Design the support for the main battery connector in a drone's fuselage, where users plug in a fresh pack before each flight. The datum is the midpoint between the connector's two M3 screws, which are 38 mm apart across the aircraft; the connector lies on top of the support. On each side, from 54 mm outward to its inner wall at 67 mm, the fuselage offers a foam block with a flat underside, 40 mm long fore and aft and centred on the datum, level with the connector's base. The battery, 77 mm wide, is lifted out past the support and comes within 12 mm ahead of the datum. Hands push or pull the connector with 60 N fore and aft, 7 mm above its base, and press down with 20 N. The run is 600 a year.

The part spans 108 mm between two foam blocks and must leave the battery's path free. A flat plate does this, so I cut it by laser from 4 mm ABS, which bonds well and insulates. Its thickness equals the length of an M3 x 4 insert; two 4 mm holes take these.

The middle is a bar 14 mm wide. It reaches 7 mm ahead of the screws, so the battery passes with 5 mm to spare. A 60 N push bends it in its own plane: 60 x 108 / 4 = 1,620 N mm on 131 mm³, or 12 MPa. Pressing down with 20 N gives about 14 MPa.

The push acts above the plate and tries to roll it. Each end therefore widens to a foot 11 x 40 mm, bonded under its block. The long feet resist the roll far better than a 14 mm end would, and they lie outside the battery's width. All corners have a 3 mm radius.

The model, in build123d:

```python
"""Plug bridge. Carries the main plug; a long foot at each end is bonded under a block in the fuselage's shoulder."""

from build123d import *

INSERT_D = 4
PLATE = 4
PLUG_SCREW_X = 19
BRIDGE = (130, 14)
BRIDGE_LAP = 11
BRIDGE_FOOT = 40
CUT = Mode.SUBTRACT


def both(size):
    return -size, size


with BuildPart() as bridge:
    with BuildSketch() as plan:
        Rectangle(*BRIDGE)
        with GridLocations(BRIDGE[0] - BRIDGE_LAP, 0, 2, 1):
            Rectangle(BRIDGE_LAP, BRIDGE_FOOT)
        fillet(plan.vertices(), 3)
        with Locations(*[(x, 0) for x in both(PLUG_SCREW_X)]):
            Circle(INSERT_D / 2, mode=CUT)
    extrude(amount=PLATE)

result = bridge.part
```
